An outdoor robot keeps its electronics in a sealed sheet-steel case. This part forms the rim of the case's open front, where the door closes.

Measured from the centre of the opening:
- The case walls are 2 mm steel, 260 mm wide and 270 mm high outside, and end square against the back of the rim.
- The door takes eight M4 x 8 screws: at the corners, 122.5 mm across and 127.5 mm up or down, and midway along each side. Door and spacer rings use up 4 mm of each screw.
- A 3 mm sponge gasket, squeezed to 2 mm, lies on the front face.
- The units inside reach 114 mm to each side and 112 mm up and down, and go in from the front.
- IP65, with no leak path along a screw.

Yearly need: 30.

The 2 mm walls are too thin to carry a gasket or a thread, so the rim is a separate flat ring, laser-cut from S235 and welded on. Steel matches the case.

Outside it is 260 x 270 mm, flush with the walls. The opening is 230 x 240 mm, which lets the outermost units past with 1 mm to spare and leaves a 15 mm land for the gasket. The eight threads run down the middle of that land.

Thickness comes from the screws. Every M4 hole is blind, so water can't follow a thread inward. With 6.5 mm of thread, run-out and the drill's point, a hole is 8.9 mm deep, and a 10 mm plate keeps 1.1 mm of steel below it. The screws use 4 mm of the thread. Tapping comes after welding, so that the heat doesn't spoil it.

CAD program (build123d, mm):

```python
"""Case frame."""

import math
from build123d import *

THICK = 10
CASE_W = 260
CASE_H = 270
FRAME_W = 15
DOOR_THREAD = 6.5
DOOR_SCREWS = [(i * (CASE_W - FRAME_W) / 2, j * (CASE_H - FRAME_W) / 2) for i in (-1, 0, 1) for j in (-1, 0, 1) if i or j]
PITCH = {3: 0.5, 4: 0.7, 5: 0.8, 6: 1, 8: 1.25, 10: 1.5}  # ISO 261 coarse threads


def tan(degrees):
    return math.tan(math.radians(degrees))


def outline(points, radius=0):
    """A closed outline with rounded corners."""
    turn = sum(a[0] * b[1] - a[1] * b[0] for a, b in zip(points, [*points[1:], points[0]]))
    with BuildSketch(mode=Mode.PRIVATE) as shape:
        Polygon(*(points if turn > 0 else points[::-1]), align=None)
        if radius:
            fillet(shape.vertices(), radius)
    return shape.sketch


def half_section(profile):
    """The half section (radius, z) of a turned piece, ready to revolve about z."""
    return Plane.XZ * outline(profile)


def blind_thread(d, depth):
    """The room of a tapped hole that goes down from z = 0: the thread, its core hole and the drill's point."""
    core, drilled = (d - PITCH[d]) / 2, depth + 2 * PITCH[d]
    with BuildPart(mode=Mode.PRIVATE) as hole:
        revolve(half_section([(0, 0), (d / 2, 0), (d / 2, -depth), (core, -depth), (core, -drilled), (0, -drilled - core * tan(31))]), Axis.Z)
    return hole.part


def door_blank(hole, opening):
    with BuildSketch(mode=Mode.PRIVATE) as shape:
        RectangleRounded(CASE_W, CASE_H, 2)
        if opening:
            RectangleRounded(CASE_W - 2 * FRAME_W, CASE_H - 2 * FRAME_W, 4, mode=Mode.SUBTRACT)
        if hole:
            with Locations(*DOOR_SCREWS):
                Circle(hole / 2, mode=Mode.SUBTRACT)
    return shape.sketch


with BuildPart() as rim:
    extrude(door_blank(0, True), THICK)
    with Locations(*[(x, y, THICK) for x, y in DOOR_SCREWS]):
        add(blind_thread(4, DOOR_THREAD), mode=Mode.SUBTRACT)

result = rim.part
```
